This rib closes the end of a drone's wing, where a removable winglet seats against it. We need 400 a year, the same for both sides.

Distances run aft from the tip's leading edge, heights from the chord line. The chord is 273. The skins' inner faces set the outline, about 29 apart at 90 aft.

- The front spar, 3 thick, crosses at 46 aft, swept 30°. Its own slot is open at the top, down to mid-height.
- The winglet's tube, 11.94 in diameter, passes at 90 aft, height 5.5. A separate block behind the rib guides it and takes its load.
- The winglet's 4 mm dowel enters at 150 aft, height 1.8, and stops the winglet turning about the tube, with about 15 N.
- A 2 mm hinge wire, swept 24°, is drawn out through the rib at 208 aft, height 0.

Little force reaches this rib, because the block behind it guides the tube. It has to hold the skins' shape and let four things pass, so 3 mm plywood, laser-cut and varnished, does the job.

The tube's hole is 12.5 mm, deliberately loose: a close one would fight the block's bore. About 8 mm of plywood remains above and below it.

The dowel gets a slot 5.2 long and 4.2 high. It locates the winglet up and down only, so a small error in the distance between tube and dowel can't jam them. 15 N on 4 × 3 mm is 1.3 MPa.

The hinge wire crosses at a slant and needs about 3.5 mm of length within the rib's thickness; its slot is 4.5 × 2.5. A slot 5.4 wide, open at the bottom, drops over the swept spar. The rib ends 24 mm ahead of the trailing edge, where the wing becomes too thin for it.

CAD program (OpenSCAD, mm):

```openscad
// Tip rib. x runs along the span from the rib's middle, y aft and z up from the chord line; the tip's leading edge lies at y = 899.

$fn = 96;

GLUE = 0.1;
WING_WALL = 0.6;
PLY = 3;
SINK = 1.2;  // a skin's nose stands upright this far past the seam, which gives it draft
ROOT_LE = 270;
ROOT_TE = 725;
WING_SWEEPS = [31.7, 23.7];  // leading and trailing edge
WING_END = 1020;
CURVED = 0.74;  // share of the chord that is curved; a straight wedge follows
STATIONS = [0, 0, 0.1, 0.3, 0.6, 1];  // control points of a section, as shares of its curved part
WEDGE = 0.096;  // slope of each side toward the trailing edge
WING_FOIL = [[0.033, 0.075, 0.125, WEDGE], [0.026, 0.030, 0.026, WEDGE]];  // upper and lower side, reflexed, 11% thick: three heights and the wedge
WINGLET_PINS = [0.33, 0.55];  // joiner and dowel as shares of the chord
WINGLET_JOINER_D = 12;
SPAR_AT = 0.17;
TIP_RIB_S = WING_END - PLY / 2;
ELEVON_CHORD = 60;
HINGE_PIN_D = 2;
FOIL_STEPS = 128;  // segments along the curved part of each side

// Values may be numbers or points.
function bezier(values, t) =
    len(values) == 1 ? values[0]
    : bezier([for (i = [0 : len(values) - 2]) (1 - t) * values[i] + t * values[i + 1]], t);

// Leading edge and chord at s.
function wing_chord(s) =
    let (le = ROOT_LE + s * tan(WING_SWEEPS[0]), te = ROOT_TE + s * tan(WING_SWEEPS[1]))
    [le, te - le];

// Control heights of one side of a section; the last two lead into its wedge.
function foil_heights(chord, shape) = [
    -SINK,
    for (i = [0 : 2]) chord * shape[i],
    for (i = [4, 5]) chord * shape[3] * (1 - CURVED * STATIONS[i])
];

function foil_height(chord, shape, share) =
    share >= CURVED ? chord * shape[3] * (1 - share)
    : bezier(foil_heights(chord, shape), sqrt(max(share, 0) / CURVED));

// Points [y, height] on one side of a section, depth under its surface. The last one ends the wedge, past behind the trailing edge.
function foil(le, chord, shape, sweeps, depth = 0, first = 0, past = 0) =
    let (
        zs = foil_heights(chord, shape),
        controls = [for (i = [0 : 5]) [le + chord * CURVED * STATIONS[i], zs[i]]],
        slopes = [for (i = [0 : 4]) controls[i + 1] - controls[i]],
        points = [
            for (i = [0 : FOIL_STEPS])
                let (
                    t = first + (1 - first) * i / FOIL_STEPS,
                    p = bezier(controls, t),
                    d = bezier(slopes, t),
                    n = [-d[1], d[0]] / norm(d),
                    lean = tan(sweeps[0]) + (tan(sweeps[1]) - tan(sweeps[0])) * (p[0] - le) / chord
                )
                p - depth * norm([1, lean * n[0]]) * n
        ],
        last = points[FOIL_STEPS],
        end = le + chord + past
    )
    [each points, [end, last[1] - shape[3] * (end - last[0])]];

// y, and the middle between the lower and upper skin's inner faces there.
function wing_middle(s, share) =
    let (
        c = wing_chord(s),
        high = foil_height(c[1], WING_FOIL[0], share) - WING_WALL,
        low = WING_WALL - foil_height(c[1], WING_FOIL[1], share)
    )
    [c[0] + share * c[1], (low + high) / 2];

function spar_sweep(share, sweeps = WING_SWEEPS) =
    atan(tan(sweeps[0]) * (1 - share) + tan(sweeps[1]) * share);

SPAR_STRETCH = 1 / cos(spar_sweep(SPAR_AT));
LAP_W = PLY * SPAR_STRETCH + PLY * tan(spar_sweep(SPAR_AT)) + 2 * GLUE;  // the slot in which a rib and the swept spar cross
WINGLET_PIN_AT = [for (share = WINGLET_PINS) wing_middle(TIP_RIB_S, share)];

// Where the line that lies y behind the hinge crosses s.
function hinge_line_y(s, y = 0) =
    let (c = wing_chord(s))
    c[0] + c[1] - (ELEVON_CHORD - y) / cos(WING_SWEEPS[1]);

// The face of a rib at s, in y and z; it ends short of the trailing edge.
module rib_outline(s, wall, short = 24) {
    le = wing_chord(s + PLY / 2)[0];
    aft = wing_chord(s - PLY / 2);
    chord = aft[0] + aft[1] - le;
    upper = foil(le, chord, WING_FOIL[0], WING_SWEEPS, wall + GLUE, first = 0.1, past = -short);
    lower = foil(le, chord, WING_FOIL[1], WING_SWEEPS, wall + GLUE, first = 0.1, past = -short);
    polygon([
        each upper,
        for (i = [len(lower) - 1 : -1 : 0]) [lower[i][0], -lower[i][1]]
    ]);
}

module plywood() {
    rotate([90, 0, 90])
        linear_extrude(PLY, center = true)
            children();
}

// The slot by which a rib drops over the front spar.
module spar_slot(s) {
    translate(wing_middle(s, SPAR_AT))
        translate([-LAP_W / 2, -50])
            square([LAP_W, 50]);
}

module slot_overall(length, width) {
    hull()
        for (side = [-1, 1])
            translate([side * (length - width) / 2, 0])
                circle(d = width);
}

plywood()
    difference() {
        rib_outline(TIP_RIB_S, WING_WALL);
        spar_slot(TIP_RIB_S);
        translate(WINGLET_PIN_AT[0])
            circle(WINGLET_JOINER_D / 2 + 0.25);
        translate(WINGLET_PIN_AT[1])  // the dowel only clocks the winglet
            slot_overall(5.2, 4.2);
        translate([hinge_line_y(TIP_RIB_S), 0])
            slot_overall(2 * HINGE_PIN_D + 0.5, HINGE_PIN_D + 0.5);
    }
```
